Chips on the rails must be pushed aside before they reach the carriage of a linear track. Design the plate that does this at each end; 400 a year. Datum: the carriage's lower edge is z = 0, its centreline x = 0.

- Two rails, 20 mm wide, centred at x = ±60, tops at z = 11.5. Beside them, shoulders on the beam rise to z = -3. Nothing may touch in motion, up to 1.5 m/s.
- Carriage end face: 216 mm wide, 52 mm high. One end has an opening 69 mm wide, up to z = 24, to be covered. A clamp block for the belt fills it, flush with the face; a second block sits behind the other end's wall.
- M5 threads at z = 17, x = -21, 0 and 21, and at x = 0, z = 34. The lower three are in the clamp blocks. At the end without the opening, their screws pass through the carriage's wall and also carry the belt's 1,400 N, their heads bearing on this plate.
- Grease nipples at x = ±60, z = 34, hexagon 7 mm, fitted first and reached from outside.

It is a flat outline with holes, so I laser-cut it from 2 mm 5052 sheet. The belt screws clamp it flat against the carriage, so the sheet is only squeezed under their heads and needn't be thicker.

The two notches are 21 mm wide and end at z = 12, which leaves 0.5 mm round each rail's top and sides. The lower edge runs at z = -1.5, 1.5 mm above the beam's shoulders. The notches are open below, so the plate comes off without touching the rails.

At 154 mm wide and up to z = 42 it spans both rails and covers the 69 mm opening. Screw holes are 5.5 mm. Their play lets the plate sink and tilt by about the whole 0.5 mm over the rails, so lay 0.5 mm shims on both rails while the screws are tightened. The nipple holes are 9 mm, because a 7 mm hexagon measures 8.1 mm over its corners and the plate must pass over it.

The part in FreeCAD (millimetres):

```python
"""Wiper plate, drawn flat: y is the brief's z, and the thickness runs along z, outward from the carriage's end face at z = 0."""

import FreeCAD as App
import Part
from FreeCAD import Vector

Z = Vector(0, 0, 1)
SIDES = (-1, 1)
CLEAR = {3: 3.4, 4: 4.5, 5: 5.5, 6: 6.6, 8: 9}

BEAM = 150
RAIL_X = 60
RAIL_W = 20
RAIL_H = 17.5
SHOULDER_H = 3
END_CORNER = 3
CARRIAGE_Z = 156
WIPER_W, WIPER_T, WIPER_TOP, WIPER_GAP, WIPER_LIFT = 154, 2, 42, 0.5, 1.5
WIPER_LOW = BEAM + SHOULDER_H + WIPER_LIFT - CARRIAGE_Z  # the lower edge runs clear over the rails' shoulders
NIPPLE_Z, CLAMP_SCREW_Z, CLAMP_SCREW_XS = 34, 17, (-21, 0, 21)


def drill(piece, table):
    """Cuts a table of holes into the piece."""
    holes = [Part.makeCylinder(d / 2, depth, Vector(*spot), -Z) for spots, d, depth in table for spot in spots]
    return piece.cut(holes)


def rounded_plate(x, y, width, height, radius):
    """A plate centred on x, with its lower edge at y and its four corners rounded."""
    box = Part.makeBox(width, height, WIPER_T, Vector(x - width / 2, y, 0))
    corners = [e for e in box.Edges if e.BoundBox.ZLength > WIPER_T / 2]
    return box.makeFillet(radius, corners)


WIPER_HOLES = [([*[(x, CLAMP_SCREW_Z, WIPER_T) for x in CLAMP_SCREW_XS], (0, NIPPLE_Z, WIPER_T)], CLEAR[5], WIPER_T),
               ([(s * RAIL_X, NIPPLE_Z, WIPER_T) for s in SIDES], 9, WIPER_T)]

plate = rounded_plate(0, WIPER_LOW, WIPER_W, WIPER_TOP - WIPER_LOW, END_CORNER)
notch_low = BEAM + WIPER_GAP - CARRIAGE_Z
plate = plate.cut([rounded_plate(s * RAIL_X, notch_low, RAIL_W + 2 * WIPER_GAP, RAIL_H, 1) for s in SIDES])
plate = drill(plate, WIPER_HOLES)

result = plate.removeSplitter()
Part.show(result)
```
